- Upright that holds one corner nest of an inspection fixture at a fixed place and height.
- Datum: middle of the lower end, z upward.
- Below: a foot whose two M6 screws come up at (±9, 0) and reach 10 mm into the post.
- Above: a 30 × 30 mm nest, whose underside lies at z = 212. One M6 screw comes down on the axis and reaches 12 mm in.
- Load: a quarter of a 3.9 kg chassis, and 100 N sideways at z = 230 when it is set down roughly.
- The nest should move less than 0.2 mm under that push.
- Indoors, often touched.
- 40 a year, for a shop that wants no long machining.

Stiffness decides the section, since the weight is only about 10 N. A 30 mm square bar of 6061, with its long edges rounded to 2 mm, has a second moment of 66,800 mm⁴. Under 100 N at 230 mm it gives way by 100 × 230³ / (3 × 69,000 × 66,800) = 0.09 mm, half of what is allowed. At the lower end, where the two threads weaken it, the stress is about 5.6 MPa.

The section also matches the nest, both along its flat sides and at the corners. The nest's corners are rounded to 2 mm, so under them a bar left square would stand out 0.8 mm in four sharp tips, which could catch a hand or a chassis. The post's long edges are therefore rounded to 2 mm too. The rounding runs the whole length, because one that stopped below the nest would leave four ledges there. The edges of both ends are broken by 0.5 mm.

The post is simply sawn to 212 mm and drilled in a jig. A corner-rounding cutter takes each long edge in one pass; at 500 mm a minute the four need 4 × 212 / 500 = 1.7 minutes. The ends' edges are broken with a file. It gets two M6 threads below and one above, each 15 mm deep, which leaves room beyond the screws' tips. Square bar needs no milling on its flat sides, and black anodising, which comes after the edges are done, protects it from handling.

CAD program (FreeCAD, mm):

```python
"""Front fixed post."""

import FreeCAD as App
import Part
from FreeCAD import Vector

PITCH = {2.5: 0.45, 3: 0.5, 4: 0.7, 5: 0.8, 6: 1, 8: 1.25, 10: 1.5, 12: 1.75}
TAP_DRILL = {2.5: 2.05, 3: 2.5, 4: 3.3, 5: 4.2, 6: 5, 8: 6.8, 10: 8.5, 12: 10.2}
UP = Vector(0, 0, 1)
DOWN = Vector(0, 0, -1)


def tapped(point, direction, m, depth):
    """A blind tapped hole, with its tap drill three pitches deeper than the thread."""
    thread = Part.makeCylinder(m / 2, depth, point, direction)
    core = Part.makeCylinder(TAP_DRILL[m] / 2, 3 * PITCH[m], point + direction * depth, direction)
    return thread.fuse(core)


TABLE_HIGH = 590
NEST_Z = 832
LONG_EDGE, END_EDGE = 2, 0.5  # the long edges are rounded like the nest's corners; those of the ends are broken
POST_HOLES = [(-9, 0), (9, 0)]
POST_FOOT_THICKNESS = 30

width, depth = 30, 30
long = NEST_Z - (TABLE_HIGH + POST_FOOT_THICKNESS)

piece = Part.makeBox(width, depth, long, Vector(-width / 2, -depth / 2, 0))
long_edges = [e for e in piece.Edges if abs(e.CenterOfMass.z - long / 2) < 1e-3]
piece = piece.makeFillet(LONG_EDGE, long_edges)
end_edges = [e for e in piece.Edges if min(abs(e.CenterOfMass.z), abs(e.CenterOfMass.z - long)) < 1e-3]
piece = piece.makeChamfer(END_EDGE, end_edges)

holes = [tapped(Vector(x, y, 0), UP, 6, 15) for x, y in POST_HOLES]
holes.append(tapped(Vector(0, 0, long), DOWN, 6, 15))

result = piece.cut(holes)
Part.show(result)
```
